An auger pushes dry seasoning out through the front wall of its box. Design the piece in front that supports the auger's tip and drops the powder. It comes off by hand for washing and must not go back on wrongly. Five per machine, 2,500 a year.

Datum: the auger axis at the wall's outer face, forward positive. The wall is 2 mm thick and leans 1°. Its hole is 25 mm with two round lobes, 8.6 mm across, centred 11.5 mm out at 60° and 160°, counted anticlockwise from the right as seen from the front. Inside, the box is a trough of 13.5 mm radius below the axis and widens above it.

The auger is of acetal, makes at most 2 turns a second, and is 20 mm in diameter as far as 18.5 mm. Its tip is 7.8 mm thick, from 29 to 36 mm. Powder must fall at 19 mm, into a 20 mm bore chute whose top is 22 mm below the axis; contact would spoil the weighing. A plate at 1 to 4 mm, fixed to the tray that is weighed with the box, has a slot 35 mm wide round the axis, open above and reaching 19.5 mm below it.

A bayonet comes off by hand without a loose fastener. Two 8 mm lobes behind the wall, 100° apart, enter the hole one way only. A 45° turn brings them to 15° and 115°, above the axis, where the box has room. The groove is 2.35 mm wide: the wall plus play for its lean.

A 38 mm flange covers the hole in front. Two flats, 34 mm apart, drop into the plate's slot, so the spout cannot turn back and its outlet stays pointing down.

The 21 mm bore gives the auger 0.5 mm all round. At the front an 8 mm bore, 7 mm long, carries its tip. Acetal suits food and washing. On the auger's own acetal it wears faster than on steel, but at 0.05 m/s and under so light a load it runs without grease.

The outlet is 16 mm, centred where the flight ends, and narrower than the chute. The body is 28 mm across, so it hangs 8 mm clear of the chute.

It is turned and bored from rod. Lobes and flats are milled, and the outlet is drilled in a jig to keep its angle to the lobes.

The part in FreeCAD (millimetres):

```python
"""Spout. The origin lies on the auger's axis at the spout's front end, 40.1 mm ahead of the wall's outer face; z runs back toward the box, y down."""

import math
import FreeCAD as App
import Part
from FreeCAD import Vector


def polar(radius, angle):
    return Vector(radius * math.cos(math.radians(angle)), radius * math.sin(math.radians(angle)), 0)


AUGER_D = 20
SPOUT_D, SPOUT_Y, SPOUT_L, SPOUT_SPIGOT, OUTLET_Y, OUTLET_D = 28, 22, 39.8, 25, 43, 16
SPOUT_FLANGE = (38, 3)
SPOUT_FLATS = 34
SPOUT_GROOVE = 2.35
LOBE_D = 8
LOBE_T = 3
LOBE_AT = 11.5
LOBE_BLEND = 3
LOBES = (15, 115)


def bayonet(d, lobe, angles):
    """Face: a circle with round lobes, blended in."""
    angles = sorted(angles)
    r, lobe_r = d / 2, lobe / 2
    # the blend's centre, seen from the axis, lies this far round from the lobe's
    reach = r + LOBE_BLEND
    swing = math.degrees(math.acos((reach**2 + LOBE_AT**2 - (lobe_r + LOBE_BLEND)**2) / (2 * reach * LOBE_AT)))

    edges = []
    for k, angle in enumerate(angles):
        spot = polar(LOBE_AT, angle)
        ends = []
        for side in (-1, 1):
            centre = polar(reach, angle + side * swing)
            root = polar(r, angle + side * swing)
            tip = spot + (centre - spot) * (lobe_r / (lobe_r + LOBE_BLEND))
            middle = centre + ((root + tip) * 0.5 - centre).normalize() * LOBE_BLEND
            ends.append((root, middle, tip))
        (root_1, middle_1, tip_1), (root_2, middle_2, tip_2) = ends
        edges.append(Part.Arc(root_1, middle_1, tip_1).toShape())
        edges.append(Part.Arc(tip_1, polar(LOBE_AT + lobe_r, angle), tip_2).toShape())
        edges.append(Part.Arc(tip_2, middle_2, root_2).toShape())

        following = angles[k + 1] if k + 1 < len(angles) else angles[0] + 360
        edges.append(Part.Arc(root_2, polar(r, (angle + following) / 2), polar(r, following - swing)).toShape())
    return Part.Face(Part.Wire(edges))


SPOUT_BORE, SPOUT_END, SPOUT_NECK, SPOUT_BODY = AUGER_D + 1, SPOUT_L + SPOUT_GROOVE + LOBE_T, SPOUT_SPIGOT - 0.2, SPOUT_L - SPOUT_FLANGE[1]


def make_spout():
    nose = Part.makeCone(SPOUT_D / 2 - 5, SPOUT_D / 2, 5)
    body = Part.makeCylinder(SPOUT_D / 2, SPOUT_BODY - 5, Vector(0, 0, 5))
    flange = Part.makeCylinder(SPOUT_FLANGE[0] / 2, SPOUT_FLANGE[1], Vector(0, 0, SPOUT_BODY))
    neck = Part.makeCylinder(SPOUT_NECK / 2, SPOUT_END - SPOUT_L, Vector(0, 0, SPOUT_L))

    lobes = bayonet(SPOUT_NECK, LOBE_D, [-angle for angle in LOBES])
    lobes.translate(Vector(0, 0, SPOUT_END - LOBE_T))
    lobes = lobes.extrude(Vector(0, 0, LOBE_T))

    spout = nose.multiFuse([body, flange, neck, lobes]).removeSplitter()

    flats = Part.makeBox(SPOUT_FLATS, 2 * SPOUT_FLANGE[0], SPOUT_END, Vector(-SPOUT_FLATS / 2, -SPOUT_FLANGE[0], 0))
    spout = spout.common(flats)

    bore = Part.makeCylinder(SPOUT_BORE / 2, SPOUT_END - 10.5, Vector(0, 0, 10.5))
    pocket = Part.makeCylinder(4, 10.5 - 3.5, Vector(0, 0, 3.5))
    outlet = Part.makeCylinder(OUTLET_D / 2, SPOUT_D, Vector(0, 0, OUTLET_Y - SPOUT_Y), Vector(0, 1, 0))
    return spout.cut(bore).cut(pocket).cut(outlet).removeSplitter()


result = make_spout()
Part.show(result)
```
